Each limb of a swimming and crawling robot hangs on two parallel links, one above the other, which swing together through 105° at the hip. A link joins two round seats whose centres are 124 mm apart: a horn of 35 mm or an idler of 44 mm at the hip, and a 36 mm spacer at the shoulder. Each seat has four holes for M3 screws on a 28 mm circle. With the limb straight out, one hole of each seat points outward, while the line between the centres slants 30° to the rear. The horn also has an M3 screw on its axis. At stall a link carries up to 12 N m in its plane, 165 N along it and 46 N across its flat. It works in salt water and sand; forty are needed a year.

I use one flat bar for all places, turned over for the other side of the robot. It is 40 mm wide with full round ends, so it covers the seats' screws with room to spare.

Bending across the flat settles the thickness. With both ends clamped, 46 N gives 46 × 124 / 2 = 2.9 N m. At 5 mm thick and 36.8 mm net width that is 19 MPa, low for phenolic laminate. The 12 N m in plane adds about 10 MPa. Four screws at 14 mm radius share that torque with 214 N each, or 14 MPa on the holes.

Both hole circles are turned by 30° against the bar, so that it slants while the seats stay square to the robot. A fifth hole at the hip end takes the horn's centre screw.

The links are routed from sheet. The holes are 3.2 mm, and the outline has no inside corner.

The part in build123d (millimetres):

```python
"""Link."""

from functools import cache
from build123d import *

PLATE = 3
BOLT_HOLE = 3.2
SLOT_PLAY = 0.2
RELIEF, RELIEF_IN = 0.8, 0.55  # dog-bones for a cutter of 1.5
NUT_DEPTH, NUT_POCKET, T_DEPTH = 3.5, (5.7, 3.3), 8
SWEEP_HORN = dict(d=35, circle=28, hub=16)
LINK_LENGTH, LINK_TRAIL, LINK_W, LINK_T = 124, 30, 40, 5


@cache
def t_slot():
    """The screw's channel and the nut's pocket, in from an edge on y = 0."""
    wide, long = NUT_POCKET
    with BuildSketch() as slot:
        with Locations((0, 1 - (T_DEPTH + 1) / 2)):
            RectangleRounded(BOLT_HOLE, T_DEPTH + 1, RELIEF)
        with Locations((0, -NUT_DEPTH - long / 2)):
            RectangleRounded(wide, long, RELIEF)
        with Locations((0, -NUT_DEPTH - RELIEF)):
            SlotCenterToCenter(wide, 2 * RELIEF)
    return slot.sketch


@cache
def tabs(joint):
    """The tabs that stand out from an edge on y = 0."""
    _, places, wide = joint
    with BuildSketch() as teeth:
        with Locations(*[(at, 0) for at in places]):
            Rectangle(wide, 2 * PLATE)
    return teeth.sketch


@cache
def edge_cuts(joint):
    """T-slots, and reliefs at the roots of the tabs."""
    screws, places, wide = joint
    slot = t_slot()
    with BuildSketch() as cuts:
        for at in screws:
            with Locations((at, 0)):
                add(slot)
        with Locations(*[(at + way * (wide / 2 + RELIEF_IN), RELIEF_IN) for at in places for way in (1, -1)]):
            Circle(RELIEF)
    return cuts.sketch


@cache
def face_cuts(joint, thickness=PLATE):
    """The slots and screw holes that take an edge lying along x."""
    screws, places, wide = joint
    long, high = wide + SLOT_PLAY, thickness + SLOT_PLAY
    with BuildSketch() as cuts:
        with Locations(*[(at, 0) for at in places]):
            Rectangle(long, high)
            with GridLocations(long - 2 * RELIEF_IN, high - 2 * RELIEF_IN, 2, 2):
                Circle(RELIEF)
        for at in screws:
            with Locations((at, 0)):
                Circle(BOLT_HOLE / 2)
    return cuts.sketch


def flat_piece(outline, edges=(), faces=(), thickness=PLATE):
    """A flat plate about its middle plane. edges and faces: (joint, place), faces also with the mate's thickness; an edge's tabs point to its place's +y."""
    with BuildPart() as plate:
        with BuildSketch():
            add(outline)
            for joint, place in edges:
                add(tabs(joint).moved(place))
                add(edge_cuts(joint).moved(place), mode=Mode.SUBTRACT)
            for joint, place, *mate in faces:
                add(face_cuts(joint, *mate).moved(place), mode=Mode.SUBTRACT)
        extrude(amount=thickness / 2, both=True)
    return plate.part


with BuildSketch() as outline:
    with Locations((LINK_LENGTH / 2, 0)):
        SlotCenterToCenter(LINK_LENGTH, LINK_W)
    Circle(BOLT_HOLE / 2, mode=Mode.SUBTRACT)
    with Locations((0, 0), (LINK_LENGTH, 0)), PolarLocations(SWEEP_HORN["circle"] / 2, 4, -LINK_TRAIL):
        Circle(BOLT_HOLE / 2, mode=Mode.SUBTRACT)

result = flat_piece(outline.sketch, thickness=LINK_T)
```
